Liquid refrigerant for a small cooled specimen clamp, served by a 200 W circuit, has to be metered on its way up from the condensing unit. Positions are x from the cabinet's centreline, y from its front, z from the floor. The line starts in an upward-facing brazing socket at (-66, 690), bottom at z 200. It must cross a foam wall between y 610 and 650 through a notch at x -70 to -47 that is open above z 1008 and roofed at about z 1035. It ends in another upward-facing socket at (-66, 592), bottom at z 942. Both sockets are 2.6 mm across and 8 mm deep. The cabinet's rear panel is at y 723. The circuit is limited to 25 bar and is proof-tested at 75. One per machine, 400 a year.

Both sockets and the notch share x -66, so the whole line lies in one plane and needs only two bends. It rises from z 200 to 1026, runs 98 mm forward over the wall and drops 84 mm into the upper socket.

Copper brazes directly into the sockets. The 2.5 mm outside diameter leaves 0.05 mm all round for the joint.

The metering is done by the bore, 0.7 mm, along a developed length of about 0.99 m. The flow this gives is an estimate, to be tested on the finished circuit. The wall is then 0.9 mm, and 75 bar is no strain on a tube that thick.

I bend at a 20 mm radius, eight times the diameter, so the bore stays round and its resistance repeats from piece to piece. A separate expansion valve would add two joints and an adjustment for a load that hardly varies.

The part in OpenSCAD (millimetres):

```openscad
// Head capillary.

$fn = 192;
eps = 0.01;

UNION = [-60, 592, 950];
CAPILLARY = 2.5;
SOCKET = 8;
PIPE_BEND = 20;
PIPE_Y = 690;
PIPE_Z = 1026;
port = 200;
wall = 0.9;  // the capillaries' bores meter the refrigerant

x = UNION[0] - 6;
start = UNION[2] - SOCKET;

module leg(y, z, d, extra) {
    translate([x, y, z - extra])
        cylinder(d = d, h = PIPE_Z - PIPE_BEND - z + extra + eps);
}

module bend(y, turn, d) {
    translate([x, y, PIPE_Z - PIPE_BEND])
        rotate([90, 0, 90])
            rotate([0, 0, turn])
                rotate_extrude(angle = 90)
                    translate([PIPE_BEND, 0])
                        circle(d = d);
}

// From the union block, over the cold box's rear wall, down to the condensing unit.
module pipe_route(d, extra = 0) {
    leg(UNION[1], start, d, extra);
    bend(UNION[1] + PIPE_BEND, 90, d);
    translate([x, UNION[1] + PIPE_BEND - eps, PIPE_Z])
        rotate([-90, 0, 0])
            cylinder(d = d, h = PIPE_Y - UNION[1] - 2 * PIPE_BEND + 2 * eps);
    bend(PIPE_Y - PIPE_BEND, 0, d);
    leg(PIPE_Y, port, d, extra);
}

difference() {
    pipe_route(CAPILLARY);
    pipe_route(CAPILLARY - 2 * wall, extra = 1);
}
```
